Above a curved light in the face of a hospital delivery robot, a dark window hides a camera that looks out through it. From the camera's axis, the light's upper edge is an arc that lies 31 mm below at the middle and rises to 51 mm above at 117 mm to either side, where its corners are rounded by 22 mm and it runs on level, and the edge of the robot's top runs 55 mm above, straight to 115 mm either side, then climbs to 64 mm above at 135 mm. Under the top, a black band carries the face on from 137 mm outward; between, it is cut back to 11 mm behind the middle of the face. The outer surface continues the face, an upright cylinder of 1,100 mm radius, and a backing frame follows it 3.1 mm further in; the window is wiped with disinfectant every day, and one per robot makes 200 a year.

The surface curves one way only, so the visor can be cut flat and bent, with no forming tool of its own. It is laser-cut from 3 mm smoked acrylic, which leaves 0.1 mm for glue on the backing frame and brings it flush with the face.

It is bent hot. Sprung cold to 1,100 mm radius, 3 mm acrylic would keep about 4 MPa of stress, which pulls at the glue for good and invites cracks when alcohol is wiped over it. Resistance to the hospital's disinfectants still needs a test.

The outline follows light and top at a gap of 0.6 mm, and is 273 mm wide, and 85 mm tall at the middle. Ends cut off where the light's arc ends, at 117 mm, would stop 20 mm short of the black band, and leave an open pocket 9 to 13 mm tall at each upper corner, where dirt collects and disinfectant can run in. So each end runs on to 136.4 mm from the middle, with the same 0.6 mm to light, top and band. There its back lies 11.5 mm behind the middle of the face, and would strike the band, which is cut back to 11 mm; the band's designer is asked to cut it back 5 mm further, to 16 mm. The last 15 mm of each end stand free above the backing frame; a thumb's 20 N at the tip bends the acrylic with about 30 MPa, under half its strength. There is no hole for the lens, so nothing collects dirt in front of the camera. The tint has to be chosen with the camera running, dark enough to hide it and clear enough to see through.

CAD program (build123d, mm):

```python
"""Visor. It is drawn in its place on the robot: z is the height above the floor, the camera's axis lies at x = 0, z = 1040, and the front faces -y."""

import math
from functools import cache
from build123d import *

WALL = 3  # thickness of the acrylic sheet
SEAM = 0.6  # gap between neighbouring covers
FACE_Y, FACE_R = -205, 1100  # face: its middle, and its radius across
FOOT_Z, FOOT_R, FACE_Z0 = 650, 260, 484  # the foot sweeps forward from FOOT_Z
BROW_Z1 = 1091
SMILE_LOW, SMILE_HIGH = (988, 133), (1009, 117)  # the curved light's lower and upper arcs: lowest point, half width
CAP_Z0 = 1095
CAP_Z1 = 1104
CAP_LIP = (115, 135)  # half widths between which the top's edge climbs from CAP_Z0 to CAP_Z1
BAND_X = 137  # where the black band begins
FRONT = Plane.XZ  # sketches on it read as seen from the front, and extrude toward the viewer


def outline(points, radius=0):
    """A polygon, with its corners rounded."""
    with BuildSketch() as sketch:
        with BuildLine():
            clockwise = sum(a[0] * b[1] - a[1] * b[0] for a, b in zip(points, [*points[1:], points[0]])) < 0
            Polyline(*(points[::-1] if clockwise else points), close=True)
        make_face()
        if radius:
            fillet(sketch.vertices(), radius)
    return sketch.sketch


def symmetric(half, radius=0):
    return outline(half + [(-x, y) for x, y in reversed(half)], radius)


def face_y(x, z, inset=0):
    """Where the face lies."""
    sweep = FOOT_R - math.sqrt((FOOT_R + inset) ** 2 - max(FOOT_Z - z, 0) ** 2)
    return FACE_Y + FACE_R - math.sqrt((FACE_R + sweep) ** 2 - x**2)


@cache
def face_body(inset):
    """The face's profile, turned about an upright axis far behind it."""
    low, high = FACE_Z0 - 14, CAP_Z1 + 20
    with BuildPart() as body:
        with BuildSketch(Plane.YZ):
            with BuildLine():
                upright = Line((FACE_Y + inset, high), (FACE_Y + inset, FOOT_Z))
                foot = TangentArc(upright @ 1, (face_y(0, low, inset), low), tangent=(0, -1))
                Polyline(foot @ 1, (-100, low), (-100, high), upright @ 0)
            make_face()
        axis = Axis((0, FACE_Y + FACE_R, 0), (0, 0, 1))
        revolve(axis=axis, revolution_arc=24)
    return body.part.rotate(axis, -12)


def under_smile(arc, level_z, grow=0):
    """All that lies below one edge of the curved light, seen from the front."""
    low, half = arc
    with BuildSketch() as sketch:
        with BuildLine():
            ThreePointArc((-half, level_z), (0, low), (half, level_z))
            Polyline((half, level_z), (220, level_z), (220, 400), (-220, 400), (-220, level_z), (-half, level_z))
        make_face()
        fillet([v for v in sketch.vertices() if abs(abs(v.X) - half) < 0.01], 22)
        if grow:
            offset(amount=grow)
    return sketch.sketch


@cache
def visor_outline():
    """It fills the room between light, top and black band, less the gap."""
    end = BAND_X - SEAM
    shift = SEAM * math.tan(math.atan2(CAP_Z1 - CAP_Z0, CAP_LIP[1] - CAP_LIP[0]) / 2)  # keeps the full gap where the top's edge climbs
    with BuildSketch() as sketch:
        add(symmetric([(end, SMILE_LOW[0]), (end, CAP_Z1 - SEAM), (CAP_LIP[1] + shift, CAP_Z1 - SEAM), (CAP_LIP[0] + shift, CAP_Z0 - SEAM)]))
        add(under_smile(SMILE_HIGH, BROW_Z1, SEAM), mode=Mode.SUBTRACT)
    return sketch.sketch


def front_skin(shape, inset=0, wall=WALL):
    """The part of the face's skin that lies inside a shape seen from the front."""
    with BuildPart() as skin:
        with BuildSketch(FRONT.offset(150)):
            add(shape)
        extrude(amount=150)
        add(face_body(inset), mode=Mode.INTERSECT)
        add(face_body(inset + wall), mode=Mode.SUBTRACT)
    return skin.part


@cache
def make_visor():
    return front_skin(visor_outline())


result = make_visor()
```
